Yarn for a pom-pom is wound on this swinging arm and a partner 1 mm behind its back. Datum: hinge axis; x away from the second hinge, y outwards, z from the back plane to the frame.

- Half ring about x −39, radii 17 to 35, matching the partner. Scissors enter between the backs at the rim.
- ABS post: 4.98 mm diameter at z 1.7, 5.15 at its seat, z 11.6. Two sprung hooks, 6.24 mm across, undersides at z 1.7; they must snap in and drag.
- Frame lip at z 11.9. Frame spine, 1 mm wide along y 0, its edge at z 10.3 near the hinges and 7.5 midway; stay clear.
- Shut: stop on a 7.5 mm barrel at x −78. Spring behind a catch face from (−72.8, 2.95) to (−71.6, 4.65), z 8 to 11.9. Release by fingertip, 8 N at most.
- A heel of radius 5.7 turns about x −78, z 8.3 to 11.6; stay clear.
- Open about 170 degrees: stop face at x 0, y −3.9 to −5.7, z 8 to 11.6. 10 N finger push at the free end.
- 400,000 a year.

The arm has to flex at every closing, so it is moulded in PP and drawn along the hinge axis. The ring is a channel with a 1.9 mm floor and 1.3 mm rims. Its back falls away 2 mm from radius 28 mm to the rim to lead the scissors in. End walls 10.5 mm high hold the yarn and clear the frame's lip by 1.4 mm.

The free wall's tip is the latch tooth. The ring gives about 1.3 mm as it passes the catch and keeps about 0.35 mm when shut. Beyond it, a curved tab rests on the far barrel, stays 0.6 mm clear of the heel there, and ends in a finger lip.

The bore has 0.2 mm of play, and a 5.9 mm recess keeps each hook sprung by 0.17 mm.

A heel reaching 5.7 mm from the axis makes the open stop. A 10 N push at 80 mm puts 167 N on nearly 6 mm², about 29 MPa. That is near PP's yield, so the stop has no reserve.

CAD program (CadQuery, mm):

```python
"""Upper arm. The origin is the ring's centre on the back plane; the hinge axis, the brief's datum, is at x 39."""

import cadquery as cq
from math import cos, degrees, radians, sin, sqrt, tan

THICKNESS, TIE_GAP = 30, 1  # over both bodies, and between the arms' backs
PIVOT = 39  # centre to each hinge
DRAFT = 1
RIB_DRAFT = 0.5
LEAN, RIB_LEAN = tan(radians(DRAFT)), tan(radians(RIB_DRAFT))
BACK = (THICKNESS - TIE_GAP) / 2  # a body's outer face to the backs of its arms
SEAT_H = 2.9
SPINE_END_H = 4.2
POST_D = 5.2
HOOK_Z = 12.8
PLAY = 0.2
RING_R, CREASE_R, ARCH_R = 35, 28, 17
FLOOR, WALL, RISE = 1.9, 1.3, 2
RIM_H, ARCH_H, RIM_R, BACK_R = 6.5, 5, 0.4, 0.8
PARTING = 2.6  # the widest line of rim, tab and barrel
END_W, END_H, END_R, TOP_R = 1.4, 10.5, 4, 0.35  # the walls pass 1.4 over the body's lip
END_BEVEL, TAB_BEVEL_Y = (0.75, 1), 3.4  # lead-ins on the edges that meet the bar first, in place of a rounding
BEAD = 0.4  # the end walls' rounded edges stand proud of the arch
HINGE_WALL = (16, 3.3), (34, 2.5)  # centre lines of the end walls
FREE_WALL = (-16, 3.4), (-32.8, 2.3)
BARREL_D, BARREL_L, RECESS_D = 7.5, BACK - SEAT_H, 5.9
RECESS_L = BACK - HOOK_Z + PLAY
NECK = (27, 2.7), (35, -0.9), (38.5, -0.9), (37.6, 1.7), (34.6, 3.5)
NECK_WEB = (33.9, 2.5), (37, 2), (37, 2.9), (35.8, 2.9), (33.7, 5.8)  # ties the neck into rim and barrel
NECK_H = BACK - SPINE_END_H - 0.5  # the neck clears the spine
TAB_W = 1.6
TAB_Z, TAB_H, TAB_CUSP, TAB_TIP, TAB_WAIST = 0.7, 7.7, (-42.3, 2.4), (-44, 7.2), (-40, 4.9)
CRADLE_R = 5.5
TAB_ROOT = (-30.5, 2.6), (-37.5, 5), (-35, 1.5), (-30.5, 1.9)  # blends the cradle into the free wall
MARK_R, MARK_DEPTH = 29.3, 0.1
MARKS = {12: 5.4, 54: 5.4, 97: 4, 126: 5.4, 168: 5.4}  # ejector marks, angle: diameter
TOOTH = (-33.3, 3.1)  # the wall's tip, where it turns out toward the tab
SWING, HEEL_R, HEEL_ARC, HEEL_Z = 171, 5.7, 80, TAB_H + 0.6
STEM_D = BARREL_D + 0.06  # the barrel under the heel's shoulder, with its draft
# the neck's web under the heel, as two convex pieces, so that its inner corner stays sharp when drafted
HEEL_WEB = ((33.9, 2.5), (37, 2), (37, 2.9), (34.5, 2.9)), ((33.9, 2.5), (36.22, 2.32), (33.7, 5.8))


def polar(radius, angle):
    """A point at this radius and angle."""
    return radius * cos(radians(angle)), radius * sin(radians(angle))


def rounded(points, radii):
    """A polygon with rounded corners: a radius for each point, 0 for a sharp one."""
    sketch = cq.Sketch().polygon([*points, points[0]])
    for point, radius in zip(points, radii):
        if radius:
            sketch = sketch.reset().vertices(cq.NearestToPointSelector(point)).fillet(radius)
    return sketch.reset()


def post_r(z):
    """Radius of a hinge post at this height of its body."""
    return POST_D / 2 - z * RIB_LEAN


def back_z(r):
    """Height of the arm's conical back, which makes the groove for the scissors."""
    return RISE * (r - CREASE_R) / (RING_R - CREASE_R)


def end_walls():
    """The tall walls that keep the yarn on the channel."""
    up = (0, 0, 1)
    # hinge wall
    start, end = (cq.Vector(*point) for point in HINGE_WALL)
    length = (end - start).Length
    walls = (
        cq.Workplane(cq.Plane(start, end - start, up))
        .center(length / 2, 0)
        .slot2D(length + END_W, END_W)
        .extrude(END_H, taper=RIB_DRAFT)
    )
    # free wall: a straight run, and the bend with the tooth
    inner, knee = (cq.Vector(*point) for point in FREE_WALL)
    tooth = cq.Vector(*TOOTH)
    length = (knee - inner).Length
    run = (
        cq.Workplane(cq.Plane(inner, knee - inner, up))
        .center(length / 2 - END_W / 8, 0)
        .rect(length, END_W)
        .extrude(END_H, taper=RIB_DRAFT)
    )
    r, length = END_W / 2, (tooth - knee).Length
    bend = degrees((knee - inner).getAngle(tooth - knee))
    turn = (
        cq.Workplane(cq.Plane(knee, tooth - knee, up))
        .moveTo(0, -r)
        .lineTo(length, -r)
        .threePointArc((length + r, 0), (length, r))
        .lineTo(0, r)
        .threePointArc(polar(r, 90 + bend / 2), polar(r, 90 + bend))
        .lineTo(*polar(r * sqrt(2), 135 + bend))
        .close()
        .extrude(END_H, taper=RIB_DRAFT)
    )
    walls = walls.union(run.union(turn))

    r = ARCH_R - BEAD
    side = rounded(
        [(r, 0), (CREASE_R, 0), (RING_R, RISE), (PIVOT, RISE), (PIVOT, END_H), (r + END_H * LEAN, END_H)],
        [0, 0, 0, 0, 0, END_R],
    )
    envelope = cq.Workplane("XZ").placeSketch(side).revolve(180, (0, 0, 0), (0, 1, 0))
    walls = walls.intersect(envelope).edges(">Z and %LINE").fillet(TOP_R)

    lead_in = (
        cq.Workplane(cq.Plane((inner.x, inner.y - END_W / 2, END_H), up, inner - knee))
        .polyline([(0, 0), (-END_BEVEL[1], 0), (0, -END_BEVEL[0])])
        .close()
        .extrude(-RING_R)
    )
    walls = walls.cut(lead_in)

    # the hinge wall thickens into the barrel's neck
    neck = cq.Workplane().polyline(NECK).close().extrude(NECK_H, taper=RIB_DRAFT)
    web = cq.Workplane().polyline(NECK_WEB).close().extrude(RIM_H - 2 * RIM_R, taper=RIB_DRAFT)
    neck = neck.union(web).intersect(envelope.rotate((0, 0, 0), (0, 0, 1), -90))
    return walls.union(neck)


def tab():
    """Cradle that stops on the other arm's barrel, with a finger lip."""
    x, y = -PIVOT, BARREL_D / 2 - CRADLE_R
    plan = (
        cq.Sketch()
        .polygon([TAB_TIP, TAB_CUSP, *TAB_ROOT[2:], *TAB_ROOT[:2], TAB_WAIST, TAB_TIP])
        .push([(x, y)])
        .circle(CRADLE_R, mode="s")
        .reset()
        .vertices(cq.selectors.BoxSelector((-45, 0, -1), (-41, 8, 1)))  # the lip's tip and the cradle's cusp
        .fillet(RIM_R)
        .reset()
    )
    r = CRADLE_R + TAB_W
    part = cq.Workplane()
    for z in TAB_H, TAB_Z:
        cradle = cq.Workplane(origin=(0, 0, PARTING)).placeSketch(plan).extrude(z - PARTING, taper=DRAFT)
        # the cradle's round back
        back = (
            cq.Workplane(origin=(x, y, PARTING))
            .moveTo(*polar(r, 45))
            .threePointArc(polar(r, 80), polar(r, 115))
            .close()
            .extrude(z - PARTING, taper=DRAFT)
        )
        part = part.union(cradle.union(back))
    lead_in = (
        cq.Workplane("YZ")
        .polyline([(TAB_BEVEL_Y, TAB_H), (0, TAB_H), (0, TAB_H - TAB_BEVEL_Y)])
        .close()
        .extrude(-PIVOT)
    )
    return part.cut(lead_in)


def heel_plan():
    """The heel's shoulder: a sector from its stop face round into the neck."""
    start = SWING - 90
    return (
        cq.Workplane(origin=(PIVOT, 0, HEEL_Z))
        .moveTo(0, 0)
        .lineTo(*polar(HEEL_R, start))
        .threePointArc(polar(HEEL_R, start + HEEL_ARC / 2), polar(HEEL_R, start + HEEL_ARC))
        .close()
    )


def heel():
    """Opening stop; under its shoulder, barrel and web are drafted toward the back."""
    depth = PARTING - HEEL_Z
    stem = cq.Workplane(origin=(PIVOT, 0, HEEL_Z)).circle(STEM_D / 2).extrude(depth, taper=RIB_DRAFT)
    for web in HEEL_WEB:
        stem = stem.union(cq.Workplane(origin=(0, 0, HEEL_Z)).polyline(web).close().extrude(depth, taper=RIB_DRAFT))
    stem = stem.intersect(heel_plan().extrude(-HEEL_Z))
    return stem.union(heel_plan().extrude(BARREL_L - HEEL_Z, taper=RIB_DRAFT))


# half-ring channel, ending in the end walls
lean, foot = RIM_H * LEAN, RING_R - WALL
section = rounded(
    [(ARCH_R, 0), (CREASE_R, 0), (RING_R, RISE), (RING_R - lean, RIM_H), (foot + lean, RIM_H), (foot, FLOOR + back_z(foot)),
     (CREASE_R, FLOOR), (ARCH_R + WALL, FLOOR), (ARCH_R + WALL - ARCH_H * LEAN, ARCH_H), (ARCH_R + ARCH_H * LEAN, ARCH_H)],
    [BACK_R, 0, BACK_R, RIM_R, RIM_R, RIM_R, 0, RIM_R, RIM_R, RIM_R],
)
part = cq.Workplane("XZ").placeSketch(section).revolve(180, (0, 0, 0), (0, 1, 0))
part = part.cut(
    cq.Workplane()
    .polyline([(-PIVOT, -1), (PIVOT, -1), (PIVOT, HINGE_WALL[1][1]), *HINGE_WALL[::-1], *FREE_WALL, (-PIVOT, FREE_WALL[1][1])])
    .close()
    .extrude(END_H)
)

# ejector marks
z = FLOOR - MARK_DEPTH
marks = (
    cq.Workplane("XZ")
    .polyline([(ARCH_R, z), (CREASE_R, z), (RING_R, z + RISE), (CREASE_R, RIM_H)])
    .close()
    .revolve(180, (0, 0, 0), (0, 1, 0))
)
pins = cq.Workplane()
for angle, d in MARKS.items():
    pins = pins.moveTo(*polar(MARK_R, angle)).circle(d / 2)
part = part.cut(marks.intersect(pins.extrude(RIM_H)))

part = part.union(end_walls()).union(tab())

# barrel, with the heel on its foot
foot, hub = BARREL_L, (PIVOT, 0, 0)
r = BARREL_D / 2
barrel = rounded(
    [(0, 0), (r - PARTING * RIB_LEAN, 0), (r, PARTING), (r - (foot - PARTING) * RIB_LEAN, foot), (0, foot)],
    [0, RIM_R, 0, 0, 0],
)
part = part.union(cq.Workplane("XZ", origin=hub).placeSketch(barrel).revolve(360, (0, 0, 0), (0, 1, 0)))
part = part.union(heel())

# bore, with a recess for the hooks
bore = cq.Solid.makeCone(post_r(BACK) + PLAY / 2, post_r(SEAT_H) + PLAY / 2, foot, cq.Vector(*hub))
part = part.cut(cq.Workplane(obj=bore))
part = part.cut(cq.Workplane(origin=hub).circle(RECESS_D / 2).extrude(RECESS_L))

result = part
```
